Please design the rod of a hydraulic balancing cylinder on a robot. Oil always pulls it: up to 71 kN in use, and 100 kN when the bursting disc opens. The stroke is 308 mm, many times an hour, in dusty and wet halls.

Datum: the piston's front face, z towards the eye.
- The piston has an M36 x 2 thread, 35 mm deep from z = 0.
- The eye has the same thread, 43 mm deep, and its face is at z = 471.
- Guide bush, rod seal and wiper are for a 45 mm f7 rod. They go on from the eye's end.
- When the rod is fully in, 51 mm remain between the wiper's housing and the eye's face.

Both joints are tightened to 550 N·m, and must come undone in a workshop without marking the running surface. Yearly need: 500.

Tension only, so buckling plays no part and the threads decide. The thinnest places are the 33 mm relief grooves beside them: 71 kN on 855 mm² is 83 MPa, and 117 MPa at 100 kN. Tightening loads them too: at a friction of 0.12, 550 N·m clamps each joint with about 107 kN, which is 125 MPa in the groove, and twists it with another 42 MPa of shear. Even if the whole 100 kN came on top of that, the pull would be 242 MPa, and about 250 MPa together with the twist. Quenched and tempered 42CrMo4 yields at 650 MPa and takes that easily.

The rod is turned between chuck and centre, threaded, ground to 44.94 mm and hard-chromed 15 µm thick, which brings it to 44.97 mm against wear and rust.

A spanner needs a grip. Flats 36 mm across are milled on a 43 mm neck, which takes up the last 32 mm before the eye. Being thinner than the rod, the neck passes through the seals without touching them during assembly. In use it stays outside, since neck and cone take 36 of the 51 mm that remain.

A cone 4 mm long joins neck and rod and opens the seals gently. The studs are 32 mm long at the piston and 40 mm at the eye, so neither bottoms in its thread.

The model, in build123d:

```python
"""Piston rod."""

import math
from collections import namedtuple
from types import SimpleNamespace as Sizes
from build123d import *

Round = namedtuple("Round", "outside inside grooves", defaults=((), ()))


def polar(r, degrees):
    return r * math.cos(math.radians(degrees)), r * math.sin(math.radians(degrees))


def steps(start, *lengths):
    """A stepped outline from z = start; each step is (diameter, z of its end)."""
    ends = [start, *(z for _, z in lengths)]
    return [(d, z) for k, (d, _) in enumerate(lengths) for z in ends[k:k + 2]]


def radial(r, degrees, z):
    return Plane((*polar(r, degrees), z), x_dir=(0, 0, 1), z_dir=(*polar(1, degrees), 0))


LEAD_IN = 0.5
DRILL_POINT = 0.3  # of its diameter, at 118 degrees
PITCH = {3: 0.5, 4: 0.7, 5: 0.8, 6: 1, 8: 1.25, 10: 1.5, 12: 1.75, 16: 2, 20: 2.5}
SMALL_KEY = Sizes(w=6, h=6, length=16, sunk=3.5)  # DIN 6885 A
EYE = Sizes(r=66, t=50, shank=110, half=35, corner=6, thread=36, pitch=2, stud=40, deep=43)
BALANCER = Sizes(bore=100, tube=144, rod=45, pcd=126, tube_z=(135, 535), block=70, offset=160, bar=(82, 113), rod_length=471, pilot=(140, 4), stud=32)  # oil pressure with the link arm upright and fully lowered
SEAL_CONE = 4
DUCT_DEPTH = 170
ROD = Sizes(ground=BALANCER.rod - 0.06, neck=43, neck_z=BALANCER.rod_length - 32, flats=36, flats_z=(BALANCER.rod_length - 28, BALANCER.rod_length - 6))
PISTON_ROD = Round([*steps(-BALANCER.stud, (EYE.thread, 0), (ROD.ground, ROD.neck_z - SEAL_CONE)), *steps(ROD.neck_z, (ROD.neck, BALANCER.rod_length), (EYE.thread, BALANCER.rod_length + EYE.stud))],
                   grooves=[(33, -4, 0), (33, BALANCER.rod_length, BALANCER.rod_length + 4)])


def spin(points, on=Plane.XY, mode=Mode.ADD):
    """Revolves an outline of (radius, height) about the normal of a plane."""
    with BuildSketch(Plane(on.origin, x_dir=on.x_dir, z_dir=-on.y_dir)) as outline:
        Polygon(*points, align=None)
    revolve(outline.sketch, Axis(on.origin, on.z_dir), mode=mode)


def disc(d, z0, z1, on=Plane.XY, mode=Mode.ADD, bore=0):
    spin([(bore / 2, z0), (d / 2, z0), (d / 2, z1), (bore / 2, z1)], on, mode)


def flat(on, x0, x1, width):
    """A flat milled on a round wall."""
    add(Solid.make_box(x1 - x0, width, 20, Plane(on.location * Pos(x0, -width / 2))), mode=Mode.SUBTRACT)


def chamfered(shape):
    """The closed outline of a turned piece as (radius, z), with a lead-in at each square outer corner."""
    inside = shape.inside or [(0, shape.outside[0][1]), (0, shape.outside[-1][1])]
    points = [Vector(d / 2, z) for d, z in (*shape.outside, *inside[::-1])]
    outline = []
    for a, p, b in zip(points[-1:] + points, points, points[1:] + points[:1]):
        u, v = (p - a).normalized(), (b - p).normalized()
        square = p.X > 0 and u.cross(v).Z > 0.99 and min((p - a).length, (b - p).length) > 2 * LEAD_IN
        outline += [p - u * LEAD_IN, p + v * LEAD_IN] if square else [p]
    return [(p.X, p.Y) for p in outline]


def listed(holes):
    return list(vars(holes).values()) if isinstance(holes, Sizes) else list(holes)


def pilot(h):
    """Diameter and depth of the drilled hole under a thread or reamed seat."""
    if h.kind in ("clear", "blind"):
        return h.d, h.depth
    if h.kind.startswith("ream"):
        return round(h.d) - 0.25, h.depth + 3 * (h.kind == "ream")
    pitch = h.pitch or PITCH[h.d]
    return h.d - pitch, {"tap": h.depth + 3 * pitch, "tap through": h.depth, "duct": DUCT_DEPTH}[h.kind]


def drill(holes):
    """Cuts sets of holes; threads are plain, at their major diameter."""
    cutters = []
    for h in listed(holes):
        (core, deep), (wide, sunk) = pilot(h), h.seat or (h.d, 0)
        outline = steps(1 + 2 * (h.kind == "blind"), *[(wide, -sunk)] * bool(sunk), *[(h.d, -h.depth)] * bool(h.depth), *[(core, -deep)] * (deep > h.depth))
        tip = max(deep, sunk) + DRILL_POINT * core * (h.kind in ("blind", "ream home"))
        wire = Wire.make_polygon([(d / 2, 0, z) for d, z in [(0, outline[0][1]), *outline, (0, -tip)]])
        cutter = Solid.revolve(Face(wire), 360, Axis.Z)
        cutters += [cutter.moved(h.face.location * Pos(x, y)) for x, y in h.points]
    if cutters:
        add(cutters, mode=Mode.SUBTRACT)


def keyseat(d, z, key=SMALL_KEY):
    with BuildSketch(Plane((round(d) / 2 - key.sunk, 0, z), x_dir=(0, 0, 1), z_dir=(1, 0, 0))) as slot:
        SlotOverall(key.length, key.w)
    extrude(slot.sketch, key.h, mode=Mode.SUBTRACT)


def turned(shape, holes=(), keys=()):
    """A turned piece with its holes and keyseats (diameter, z, key)."""
    with BuildPart() as piece:
        spin(chamfered(shape))
        for d, z0, z1 in shape.grooves:
            disc(d + 20, z0, z1, mode=Mode.SUBTRACT, bore=d)
        drill(holes)
        for key in keys:
            keyseat(*key)
    return piece.part


def rod_flats():
    return [radial(ROD.flats / 2, turn, 0) for turn in (0, 180)]


with BuildPart() as rod:
    add(turned(PISTON_ROD))
    for face in rod_flats():
        flat(face, *ROD.flats_z, ROD.neck)

result = rod.part
```
